A pivoting finger holds the glass slide on a microscope stage, and something must close it with 1 to 3 N, felt at a thumb tab 24 mm from the pivot, over its 25 degrees of opening. The space is under a cap that turns with the finger: 14.3 mm across, 13 mm at its roof, 5 mm above a fixed plate, around a 5.1 mm pivot pin. Seen from above with the pivot as origin, a fixed 2 mm pin stands 5.4 mm to the right and 2.8 mm up the view, 1.5 mm tall; a lug in the cap has its face 4.4 mm to the right, from 2.9 to 4.7 mm down the view and from 2.4 mm above the plate upward; the finger opens clockwise. It is worked at every change of slide, near ethanol and oil, in 20,000 instruments a year.

A torsion spring fits round the pivot and needs no room outside the cap. It is wound from 0.8 mm spring steel wire. Fitted, with the finger closed, it leans on the pivot pin and has 2.92 turns of 8 mm mean diameter; free, it is wound 40 degrees short of that, to 2.81 turns of 8.3 mm. It has a straight 5 mm leg at each end: the lower one bears on the fixed pin, the upper one on the lug.

Its stiffness is 206000 x 0.8⁴ / (64 x 8 x 2.92) = 56 N mm per radian. Fitted 40 degrees tighter than it is wound, it gives 39 N mm closed and 64 N mm open, or 1.6 and 2.7 N at the tab. The coil also rubs on the pivot pin. With the finger open, the lower leg presses with 64 / 4.2 = 15 N, and at a friction of 0.15 that adds 15 x 0.15 x 2.55 = 6 N mm, so the tab feels up to 2.9 N. As the finger closes, the rub works the other way and leaves 1.5 N at the end. The open stress is 32 x 64 / (π x 0.8³) = 1270 MPa, which calls for high-strength spring wire.

The coil is left-handed, so opening the finger winds it tighter. The 7.2 mm inside then shrinks by about 0.2 mm and does not grip the pin. A pitch of 0.9 mm keeps the turns from rubbing, and the height is 3.8 mm over the sloping legs.

The fixed pin and the lug both push their legs to the left, so the coil slides over by its 1.05 mm of play until it leans on the pivot pin. The spring is shaped and wound for that place. One wound 48 degrees short for a central coil would lose about 32 of them on the way and leave 15 N mm, or 0.6 N at the tab, where 1 N is needed. Here the legs splay by about 17 and 13 degrees to reach the fixed pin and the lug, and the 40 degrees count from there. The lower leg meets the fixed pin 4.4 mm along, so a 4.5 mm leg would hold by only 0.1 mm; 5 mm leaves 0.6 mm. On its far side the coil still clears the cap by 1 mm.

The model, in build123d:

```python
"""Finger spring, drawn as fitted with the finger closed; free, it is wound 40 degrees short of this. z = 0 lies 0.6 mm above the plate."""

from build123d import *

COIL_R = 4
COIL_WIRE = 0.8
COIL_TURNS = 2.918  # the legs splay to reach the fixed pin and the lug
COIL_PITCH = 0.9
COIL_LEG = 5
COIL_LEAN = Pos(-1.03, 0.14) * Rot(0, 0, -16.5)  # the legs push the coil over onto the 5.1 pivot pin

high = COIL_TURNS * COIL_PITCH
with BuildPart() as wound:
    with BuildLine() as wire:
        coil = Helix(COIL_PITCH, high, COIL_R, lefthand=True)
        Line(coil @ 0 - coil % 0 * COIL_LEG, coil @ 0)
        Line(coil @ 1, coil @ 1 + coil % 1 * COIL_LEG)
    for edge in wire.edges():
        with BuildSketch(Plane(origin=edge @ 0, z_dir=edge % 0)):
            Circle(COIL_WIRE / 2)
        sweep(path=edge, is_frenet=True)

with BuildPart() as spring:
    add(wound.part.moved(COIL_LEAN))

result = spring.part
```
